The head plate of our tester has a recessed floor that is open at the rear. I need a piece to close that end and cover the flat cables that leave there in grooves. Datum: the plate's centre and the recess floor.

Hinge ears stand at each side, with inner faces at x ±338.5. The plate's rear edge is at y 460, and nothing may project behind it because the head swings there. A thin cable lid ends at y 426. The plate's rim is 18 above the floor, and the top should be level with it. The grooves run under the piece from 128 to 225 on both sides.

M6 screws can come up through the plate at x ±300, y 444, reaching 9 above the floor. It carries no more than a leaning hand. Yearly need: 20.

This is a closing piece with almost no load, so a plain bar is enough. It is sawn 672 mm long from 40 × 20 mm aluminium flat bar, milled to 32 × 18 mm, then powder-coated. Aluminium keeps weight off the swinging head.

The length leaves 2.5 mm to each hinge ear, which takes up saw tolerance and paint. The 18 mm height brings the top level with the rim. The bar's rear face is flush with the plate's edge, and its front face leaves 2 mm to the cable lid.

Fixing from below keeps the top free of holes. Each M6 screw engages 9 mm, 1.5 times its diameter. The core drill goes 14 mm deep and leaves 4 mm of metal above. The bar spans the cable grooves on the floor between them, so it needs no cut-outs. But the cables bend up against its lower rear edge each time the head opens, and a sharp edge would chafe their insulation. Both lower long edges are therefore rounded to 2 mm, so that the bar fits either way round.

The part in CadQuery (millimetres):

```python
"""Rear bar.

The origin is the middle of its underside, which lies at x 0, y 444 on the recess floor.
HEAD_FLOOR and HEAD_TOP are heights above the room's floor.
"""

import cadquery as cq

PITCH = 1
HEAD_FLOOR = 1040
HEAD_TOP = 1058

# M6x40 screws; grip is what they pass before the thread
M = 6
LENGTH = 40
GRIP = 31
SCREW_POINTS = [(-300, 0), (300, 0)]

result = (
    cq.Workplane("XY")
    .box(2 * 336, 2 * 16, HEAD_TOP - HEAD_FLOOR, centered=(True, True, False))
    .faces("<Z").edges("|X").fillet(2)  # the flat cables bend up against the rear one
)

# Threads that go two pitches past each screw, and the core drill three more.
threads = (
    cq.Workplane("XY")
    .pushPoints(SCREW_POINTS)
    .circle(M / 2)
    .extrude(LENGTH + 2 * PITCH - GRIP)
)
cores = (
    cq.Workplane("XY")
    .pushPoints(SCREW_POINTS)
    .circle((M - PITCH) / 2)
    .extrude(LENGTH + 5 * PITCH - GRIP)
)

result = result.cut(threads).cut(cores)
```
